A lead screw pulls the plunger of a vacuum capacitor. We need the part that holds the screw's ball bearing above the guide tube and stops the nut at the top of its travel. Heights are from this part's lower end.

- The guide tube has a 26 mm socket, 8.8 mm deep, whose upper 6 mm is threaded M27×1. The socket's floor has a 23 mm bore.
- The nut, 22.5 mm in diameter with a 20 mm recess in its top, does not turn. It must stop with its top at 26.5 mm.
- The 608 bearing, 22 by 7 mm, sits with its underside at 29 mm. An 11 mm collar hangs below it.
- An insulating housing with a 27.1 mm bore is centred on this part from 33 to 35.5 mm.
- A coupling turns above 44 mm.
- The bearing carries 300 N downward in use, and up to 970 N either way at the stops, where the motor stalls at 0.6 N m on the greased Tr8×1.5 screw.
- The space inside must breathe. Temperature up to 110 °C.
- Needed: 2,000 a year.

Bearing, thread and housing register must share one axis, so this is a turned part, in 6061 aluminium. It is anodized black with seat and thread masked.

A 25.94 mm pilot centres it in the guide tube and the M27×1 thread holds it down. The outside stays 27 mm up to a height of 40 mm, so the same diameter centres the housing with 0.05 mm a side and ends 4 mm below the coupling.

Inside, a 2.5 mm ledge with a 19.5 mm bore does two jobs: the bearing rests on top of it and the nut stops against its underside. With a thread friction of 0.1 the stalled motor gives 600 / (3.625 × 0.171) = 970 N, and the ledge's shear is then 970 / (π × 22 × 2.5) = 5.6 MPa. A circlip groove, 23 mm in diameter, holds the bearing against upward load.

Below the ledge a 23 mm bore clears the nut by 0.25 mm a side. One 3 mm side hole at 17.5 mm is the vent, and also takes a hook spanner.

CAD program (CadQuery, mm):

```python
"""Bearing cap."""

import cadquery as cq

COATED_FIT = 0.06  # of the pilot in the guide tube, whose hard anodising takes up 0.025 of it
EDGE = 0.3
SHELL_T = 0.8
BASE_LIP = 1
BASE_T = 4
CAN_H = 57.5
RING_H = 17
CUP_H = 16.5
END_T = 7.5
END_SEAT_H = 1.4
ELECTRODE_H = 19
LEAD, TURNS = 1.5, 10  # Tr8x1.5, ISO 2904
STROKE = LEAD * TURNS
OVERLAP = STROKE - 0.5  # at full mesh
LIFT = STROKE / 2
GUIDE_L = 34
GUIDE_END_GAP = 1
SUPPORT_T = 2
HEAT_FLANGE_T = 2
NUT_SKIRT = 1.5
NUT_THREAD = 10.5
NUT_RIM = 3
BEARING_D = 22
BEARING_H = 7
GROOVE_D = 23
GROOVE_W = 1.1
CAP_D = 27
CAP_H = 40
CAP_VENT_D = 3
CAP_VENT_AT = 17.5
CAP_PITCH = 1
CAP_PILOT_L = 4
CAP_SOCKET = 8.8
CAP_BORE, LEDGE_BORE, LEDGE_T = 23, 19.5, 2.5
Z_RING = BASE_LIP + CAN_H
Z_CUP = Z_RING + RING_H
Z_PLATE = Z_CUP + CUP_H
Z_END = Z_PLATE - SHELL_T - END_T
Z_SUPPORT = BASE_T + 2 * ELECTRODE_H - OVERLAP + LIFT
Z_BELLOWS = Z_SUPPORT + SUPPORT_T
Z_HEAT = Z_BELLOWS - LIFT + STROKE + GUIDE_END_GAP
Z_HEAT_FLANGE = Z_END + END_T - END_SEAT_H
Z_NUT = Z_HEAT + GUIDE_L + LIFT
Z_CAP = Z_HEAT_FLANGE + HEAT_FLANGE_T - CAP_SOCKET
NUT_L = NUT_SKIRT + NUT_THREAD + NUT_RIM
Z_BEARING = Z_NUT - LIFT + STROKE + NUT_L + LEDGE_T
BEARING_AT = Z_BEARING - Z_CAP


def boss(d, z0, z1):
    """A round feature between two heights."""
    return cq.Workplane("XY", origin=(0, 0, z0)).circle(d / 2).extrude(z1 - z0)


pilot, groove = CAP_D - CAP_PITCH - COATED_FIT, BEARING_AT + BEARING_H
vent = cq.Workplane("YZ", origin=(0, 0, CAP_VENT_AT)).circle(CAP_VENT_D / 2).extrude(CAP_D)

result = (
    boss(pilot, 0, CAP_PILOT_L)
    .faces("<Z").edges().chamfer(EDGE)
    .union(boss(CAP_D, CAP_PILOT_L, CAP_H).faces("<Z or >Z").edges().chamfer(EDGE))
    .cut(boss(CAP_BORE, 0, BEARING_AT - LEDGE_T))  # its roof is the stop at least capacitance
    .cut(boss(LEDGE_BORE, 0, CAP_H))
    .cut(boss(BEARING_D, BEARING_AT, CAP_H))  # H7 seat of the 608 bearing
    .cut(boss(GROOVE_D, groove, groove + GROOVE_W))
    .faces(">Z").edges(cq.selectors.RadiusNthSelector(0)).chamfer(EDGE)
    .cut(vent)  # vent, and hold for a hook spanner
)
```
